Below a small tracking solar panel hangs a light sensor, and this bracket holds it to the panel's frame. The datum is the frame's flat back at its lower edge, whose rear corner is bevelled 1.8 mm at 45°. Two M3 threads lie 12.5 mm up from that edge, 18 mm apart; another part occupies the back from 35 mm up.

The sensor's plate starts 0.4 mm below the edge with its rear face 2.5 mm in front of the datum plane, and leans 16° back. A circuit board, 28 x 30.6 x 1 mm, lies behind it and is to be clamped. Four M2 threads in the plate are 3.2 and 25.4 mm from its top, 12 mm either side of centre. The board's rear has the ribbon's 6-pin JST SH socket 7 to 13 mm from the top, about 9 mm wide over its solder pads, and solder joints about 1 mm high down to 26 mm. The ribbon's plug, 7 mm wide, goes into the socket from above.

A 10 N knock can act at the sensor's tip, 37 mm below the frame's edge and 34 mm in front of the datum. The table may come within 33 mm of the plate's top. We build 200 yearly.

What decides the shape is the bend under the frame's edge, where a 10 N knock gives 10 x 50 = 500 N mm. I print the arm in PETG on its edge, solid, so every layer runs unbroken through the bend.

A 4 mm tongue lies on the frame's back for about 22 mm and takes the two M3 screws. Behind the board the arm is 6 mm thick in the middle and thins to 2 mm at its sides, where the M2 heads sink in. The ribbon's plug and its socket, 9 mm over the pads, need a 10.4 mm wide window just where the load is highest. The thick strips left beside it, roughly 4.5 x 5.5 mm each, see about 11 MPa.

A 1.2 mm recess clears the solder joints, and the arm presses on the board around them. The arm ends with the board, 28.3 mm down, and tapers to 2.2 mm there because the bending has died away.

The model, in build123d:

```python
"""Sensor arm. X runs down the panel, Y across it and Z out of its face; the datum, the frame's back at its lower edge, lies at X 57.5, Z 44.5."""

from build123d import *

PLAY = 0.2  # sets the arm back from the frame's bevel; the screw heads get half of it a side
CLEAR = {2: 2.4, 2.5: 2.8, 3: 3.4}
SUNK_HEADS = {2: (4.48, 1.24, 1.3), 3: (6.72, 1.86, 2)}  # ISO 10642: head, its height, key
FOOT_HOLES = (35, 18)
FRAME_X = -5.5
FRAME_L = 126
FRAME_BACK = 44.5
FRAME_BACK_EDGE = 1.8
ARM_SCREW_X = 45
TAB_BEND, TAB_AT = 16, (FRAME_X + FRAME_L / 2 + 0.4, 47)
TAB_L = 30
TAB_HOLES = [(x, y) for x in (3.2, 25.4) for y in (-12, 12)]  # the far pair mirrors the near one
SENSOR_BOARD_L, SENSOR_BOARD_W, SENSOR_BOARD_T, SENSOR_BOARD_CORNER = 28, 30.6, 1, 2
SENSOR_BOARD_X = (TAB_HOLES[0][0] + TAB_HOLES[2][0]) / 2
TONGUE_X, TONGUE_T = 34, 4  # the arm's seat on the frame
ARM_T, KEEL_T, KEEL_END_T, KEEL_W, KEEL_X = 2, 6, 2.2, 14, 0.4  # behind the board the arm is thin at its edges and thick in the middle
ARM_WINDOW, ARM_RECESS = (1.6, 16.5, 10.4, 2.5), (11.1, 26.8, 20, 1.2)  # from, to, width, corner or depth
LOW = (Align.CENTER, Align.CENTER, Align.MIN)
TAB_PLANE = Plane(Location((TAB_AT[0], 0, TAB_AT[1]), (0, TAB_BEND, 0)))

def point(x, z):
    spot = TAB_PLANE.from_local_coords((x, 0, z))
    return spot.X, spot.Z

front, end = -SENSOR_BOARD_T, SENSOR_BOARD_X + SENSOR_BOARD_L / 2
back, keel, tongue, heel = front - ARM_T, front - KEEL_T, FRAME_BACK - TONGUE_T, FRAME_X + FRAME_L / 2 - FRAME_BACK_EDGE
section = Plane(TAB_PLANE.from_local_coords((KEEL_X, 0, 0)), x_dir=(0, 1, 0), z_dir=TAB_PLANE.x_dir)
with BuildPart() as arm:
    with BuildSketch(Plane.XZ) as side:
        Polygon((TONGUE_X, tongue), (heel, tongue), point(ARM_WINDOW[1], keel), point(end, front - KEEL_END_T), point(end, front), point(0, front), (heel + PLAY, FRAME_BACK), (TONGUE_X, FRAME_BACK), align=None)
        ends = side.vertices().sort_by(Axis.X)
        fillet(ends[:2] + ends[-2:], 0.8)
    extrude(amount=SENSOR_BOARD_W / 2, both=True)
    with BuildSketch(section):
        Polygon((KEEL_W / 2, keel - PLAY), (SENSOR_BOARD_W / 2, keel - PLAY), (SENSOR_BOARD_W / 2, back), align=None)
        mirror(about=Plane.YZ)
    extrude(amount=TAB_L, mode=Mode.SUBTRACT)
    with BuildSketch(TAB_PLANE):
        with Locations((end, 0)), GridLocations(0, SENSOR_BOARD_W, 1, 2):
            RegularPolygon(SENSOR_BOARD_CORNER, 4)
    extrude(amount=2 * keel, mode=Mode.SUBTRACT)
    # a window for the ribbon's plug, and a recess for the board's resistors and solder joints
    with BuildSketch(TAB_PLANE) as window:
        with Locations(((ARM_WINDOW[0] + ARM_WINDOW[1]) / 2, 0)):
            Rectangle(ARM_WINDOW[1] - ARM_WINDOW[0], ARM_WINDOW[2])
        chamfer(window.vertices(), ARM_WINDOW[3])
    extrude(amount=2 * keel, mode=Mode.SUBTRACT)
    with BuildSketch(TAB_PLANE.offset(front)) as recess:
        with Locations(((ARM_RECESS[0] + ARM_RECESS[1]) / 2, 0)):
            Rectangle(ARM_RECESS[1] - ARM_RECESS[0], ARM_RECESS[2])
        chamfer(recess.vertices().group_by(Axis.X)[-1], 2 * SENSOR_BOARD_CORNER)
    extrude(amount=-ARM_RECESS[3], taper=45, mode=Mode.SUBTRACT)
    with Locations(*[TAB_PLANE * Location((x, y, back), (180, 0, 0)) for x, y in TAB_HOLES]):
        CounterSinkHole(CLEAR[2] / 2, SUNK_HEADS[2][0] / 2, ARM_T, counter_sink_angle=90)
        Cylinder(SUNK_HEADS[2][0] / 2 + PLAY / 2, KEEL_T, align=LOW, mode=Mode.SUBTRACT)
    with Locations((ARM_SCREW_X, 0, FRAME_BACK)), GridLocations(0, FOOT_HOLES[1], 1, 2):
        Hole(CLEAR[3] / 2, TONGUE_T)

result = arm.part
```
